Air leaves the muffler of a dry vacuum pump sideways, through an Rp 3/4 port, and has to be turned downward so that it doesn't blow across the bay and nothing can fall into the opening. The flow is 28 m³/h at up to 130 °C and close to room pressure, and the way out must be no narrower than a 15 mm bore. From the port's face and axis there are 40 mm to the side wall of the bay and 64 mm to its top; 3,000 are needed a year.

The load is only hot air, so a moulding in glass-filled polyamide is enough. It stands 130 °C, and the pipe thread comes out of the mould with the rest.

The hood is a shallow box, closed at the top and open at the bottom, with a threaded spigot on its back. It is only 14.5 mm deep. The mouth is 10.5 by 25 mm inside with two rounded corners, about 220 mm², against 177 for a 15 mm bore. The spigot's bore is about 20 mm, which keeps roughly 2 mm of plastic under the thread.

The thread is parallel and 12.5 mm long, of which 12 go into the port as drawn, with a gap of 0.5 mm. The hood stops where its mouth last points down before it jams against the port's face; sealant holds it there. Where that is depends on how the two threads start, so the gap can be anything up to one pitch, 1.8 mm, which still leaves 10.7 mm of thread in the port.

Walls are about 2 mm. The mould parts at the spigot's axis, with a core from below and a slide for the bore.

The model, in CadQuery:

```python
"""Exhaust hood.

The origin is on the spigot's axis at the hood's back, drawn HOOD_GAP outside the port's face; x points away from the port and z up.
"""

import math

import cadquery as cq

DRAFT = 1
PORT_D = 26.44
PIPE_GRIP = 12
HOOD_W, HOOD_DEEP, HOOD_R, HOOD_UP, HOOD_DOWN, HOOD_GAP = 29, 14.5, 11.5, 14, 23, 0.5
HOOD_WALL, SPIGOT_L = 2, PIPE_GRIP + HOOD_GAP


def hood_form(wall=0):
    """The exhaust hood, drafted up and down from its spigot's axis, or the room inside it."""
    deep, wide = HOOD_DEEP - 2 * wall, HOOD_W - 2 * wall
    if wall:
        form = (
            cq.Workplane("XY", origin=(HOOD_DEEP / 2, 0, -HOOD_DOWN))
            .rect(deep, wide)
            .extrude(HOOD_DOWN + HOOD_UP - wall, taper=0.6 * DRAFT)
        )
    else:
        base = cq.Plane(origin=(HOOD_DEEP / 2, 0, 0))
        narrowing = 2 * HOOD_DOWN * math.tan(math.radians(0.6 * DRAFT))
        upper = cq.Workplane(base).rect(deep, wide).extrude(HOOD_UP, taper=0.6 * DRAFT)
        lower = (
            cq.Workplane(base)
            .rect(deep, wide)
            .workplane(offset=-HOOD_DOWN)
            .rect(deep - narrowing, wide - narrowing)
            .loft()
        )
        form = upper.union(lower)
    return (
        form.edges()
        .filter(lambda e: e.BoundingBox().zlen > 1 and e.Center().x > HOOD_DEEP / 2)
        .fillet(HOOD_R - wall)
        .faces(">Z")
        .edges()
        .fillet(0.6)
    )


def hood_bore():
    r = PORT_D / 2 - 3
    return (
        cq.Workplane("XY")
        .polyline([(2 * HOOD_WALL, 0), (2 * HOOD_WALL, r - 0.5), (-4 * SPIGOT_L, r + 0.5), (-4 * SPIGOT_L, 0)])
        .close()
        .revolve(360, (0, 0, 0), (1, 0, 0))
    )


spigot = cq.Workplane("YZ", origin=(1, 0, 0)).circle(PORT_D / 2).extrude(-SPIGOT_L - 1)

hood = hood_form().union(spigot).cut(hood_form(HOOD_WALL)).cut(hood_bore())

result = hood
```
